80,000 a year are needed of a soft mount that keeps motor vibration from the motion sensor on a small aircraft's circuit board. One sits in each corner hole of the board. Heights are from the board's underside.

- Board: 1.2 mm thick, hole 4.0 mm, about 6 g with its parts, shared by four mounts.
- A metal spacer, 3.0 mm in diameter, passes through the mount.
- Below, the mount rests on a plastic post at -0.9 mm.
- Above, a 5 mm flange on the spacer closes the space at +5.1 mm.
- The board must not rattle or touch metal, and must stay on its mounts while it is handled before assembly.
- The board runs warm.
- Keep within 5.2 mm diameter; at two of the corners, plastic sockets on the board's upper side stand 2.6 mm from the hole's centre.

The mount has to be soft, stand heat and stay in the board by itself. Silicone does all three, and a plain round shape with one groove can be compression moulded and stretched off its core.

- The groove is 4 mm in diameter and 1.2 mm high, the size of the hole and the board. It leaves 0.5 mm of rubber between board and spacer.
- Both flanges are 5 mm across, so they overlap the board by 0.5 mm all round. That holds the light board, yet the flange still folds through the hole.
- The free height is 6.48 mm in a 6.0 mm space. Each side is made a tenth too tall: 0.99 mm below the board and 4.29 mm above. This light squeeze takes out rattle without making the rubber hard. But it swells the rubber to about 5.2 mm across, which leaves no room for moulding tolerance: a mount moulded a tenth too wide presses on the sockets at two corners. As drawn, the mount therefore misses the 5.2 mm limit. Its outside diameter must come down to 4.8 mm; that swells to about 5.0 mm and still overlaps the board by 0.4 mm.
- The outer end edges are rounded by 0.3 mm.

The model, in CadQuery:

```python
"""Grommet. Floats the board on a spacer, lightly squeezed between the post and the spacer's flange; z = 0 is the board's underside."""

import cadquery as cq

PLATE_T = 1.6  # a plate lies on the spacer's flange; POST_Z and BOARD_Z are measured from its top face
POST_Z = -8.1
SPACER_D = 3
SPACER_FLANGE = (5, 0.5)  # diameter and thickness
GROMMET_D, GROMMET_NECK, GROMMET_BORE, GROMMET_SQUEEZE = 5, 4, SPACER_D, 0.1
BOARD_T = 1.2
BOARD_Z = -7.2

low = (POST_Z - BOARD_Z) * (1 + GROMMET_SQUEEZE)
high = BOARD_T + (-PLATE_T - SPACER_FLANGE[1] - BOARD_Z - BOARD_T) * (1 + GROMMET_SQUEEZE)
out, neck, bore = GROMMET_D / 2, GROMMET_NECK / 2, GROMMET_BORE / 2

grommet = (
    cq.Workplane("XZ")
    .polyline([(bore, low), (out, low), (out, 0), (neck, 0), (neck, BOARD_T), (out, BOARD_T), (out, high), (bore, high)])
    .close()
    .revolve(360, (0, 0, 0), (0, 1, 0))
    .faces("<Z or >Z")
    .edges(cq.selectors.RadiusNthSelector(-1))
    .fillet(0.3)
)

result = grommet
```
